This arm carries one drive wheel and lets it follow the floor. One design should serve left and right. Datum is the pivot axis, with x toward the wheel and z up.

- Pivot: a fixed 25 mm journal, with 43.2 mm between its shoulder and end washer. It gets no grease.
- Hub motor: axis at x 120, z 15, bolted to the arm's outer side. It has a 46 mm flange, a 20 mm pilot 10 long and four M6 threads on a 24 mm square.
- Coil spring: 34 mm outside, upright over the axle, its lower end at z 37.
- End stops: rubber buffers 10 mm high, one under the frame's top at z 106, x 165, the other on the floor at z −27, x 120. They must act at 6° up and 4° down.

The tyre's middle is 48 mm outboard of the arm's. It carries 430 N and may take a lengthwise blow of 1,400 N. We build 400 a year.

Pivot and motor bores must be parallel, or the wheel runs askew. So I mill the arm from 6061-T6 plate and finish both bores in one set-up. At 400 a year that needs no casting tool.

The arm is 40 mm thick. Two collared dry bushes in a 28 mm bore fill the 43.2 mm with 0.1 of play at each end, and stand far enough apart to take the wheel's offset. The blow's 1,400 N × 48 mm = 67 N m bends the arm sideways with only about 9 MPa, even beside the 60 × 24 slot that saves weight between the bores.

Over the axle a pocket, 35 mm wide and 5 deep, holds the spring's foot. Beyond it a horn rises to the upper buffer. Horn and sole are cut at 6° and 4°, so each meets its buffer flat. The section is symmetrical across its thickness, so one arm fits both sides.

CAD program (build123d, mm):

```python
"""Suspension arm. The same for both sides: its spring stands in a pocket over the axle, and horn and sole meet their buffers flat. Its origin is the pivot."""

import math
from build123d import *

COVER_T = 3
GROUND_GAP = 25
LEDGE_Z = 170
FLOOR_T = 3
PLATE_T = 6
FLOOR_Z, DECK_Z = GROUND_GAP + FLOOR_T, LEDGE_Z - COVER_T
UNDER_Z = DECK_Z - PLATE_T
WHEEL_D = 140
AXLE_Z = WHEEL_D / 2
HUB_PILOT = 20
HUB_SCREWS = 24
ARM_L = 120
ARM_W = 40
ARM_H = 44
HORN_L = 165
HORN_W = 30
PIVOT_Z = 55
BUMP, DROOP = 6, 4  # degrees: the wheel rises 12.5 and sinks 8.4
SPRING_D = 34
SPRING_PLAY = 1
SPRING_SUNK = 5
SPRING_Z = AXLE_Z + ARM_H / 2
ARM_BORE = 25
ARM_BUSH_T = 1.5
ARM_BUSH_D = ARM_BORE + 2 * ARM_BUSH_T
BUFFER_H = 10
CLEAR = {3: 3.4, 4: 4.5, 5: 5.5, 6: 6.6, 8: 9}  # clearance holes, ISO 273
DOWN = (Align.CENTER, Align.CENTER, Align.MAX)
CUT = Mode.SUBTRACT


def grid(along, across, x=0, y=0):
    """The four corners of a hole pattern."""
    return [(x + i * along / 2, y + j * across / 2) for i in (-1, 1) for j in (-1, 1)]


def circles(points, d):
    with Locations(*points):
        Circle(d / 2, mode=CUT)


def bore(d, depth):
    """A flat-ended hole down from each current location."""
    Cylinder(d / 2, depth, align=DOWN, mode=CUT)


r, hub, rim = ARM_H / 2, AXLE_Z - PIVOT_Z, SPRING_Z + SPRING_SUNK - PIVOT_Z
sole = [Vector(ARM_L + s * r, FLOOR_Z + BUFFER_H - PIVOT_Z).rotate(Axis.Z, DROOP) for s in (-1, 1)]
horn = [Vector(HORN_L + s * HORN_W / 2, UNDER_Z - BUFFER_H - PIVOT_Z).rotate(Axis.Z, -BUMP) for s in (1, -1)]
with BuildPart() as arm:
    with BuildSketch(Plane.XZ) as side:
        hollows = [sole[0], Vector(ARM_L + HORN_W, rim)]
        Polygon((-r, -r), (r, -r), *sole, horn[0] - Vector(0, r), *horn, hollows[1], (ARM_L - r, rim), (-r, r), align=None)
        fillet([v for v in side.vertices() if Vector(v) not in hollows], 3)
        fillet([v for v in side.vertices() if Vector(v) in hollows], 12)
        with Locations((ARM_L / 2, hub / 2)):
            SlotOverall(ARM_L / 2, ARM_H - 20, rotation=math.degrees(math.atan2(hub, ARM_L)), mode=CUT)
        circles([(0, 0)], ARM_BUSH_D)  # H7, for the bushes
        circles([(ARM_L, hub)], HUB_PILOT)  # H7, for the hub motor's pilot
        circles(grid(HUB_SCREWS, HUB_SCREWS, ARM_L, hub), CLEAR[6])
    extrude(amount=ARM_W / 2, both=True)
    chamfer([e for e in arm.edges().filter_by(GeomType.CIRCLE) if abs(e.radius - HUB_PILOT / 2) < 0.01 or abs(e.radius - ARM_BUSH_D / 2) < 0.01], 0.5)
    with Locations((ARM_L, 0, rim)):
        bore(SPRING_D + SPRING_PLAY, SPRING_SUNK)

result = arm.part
```
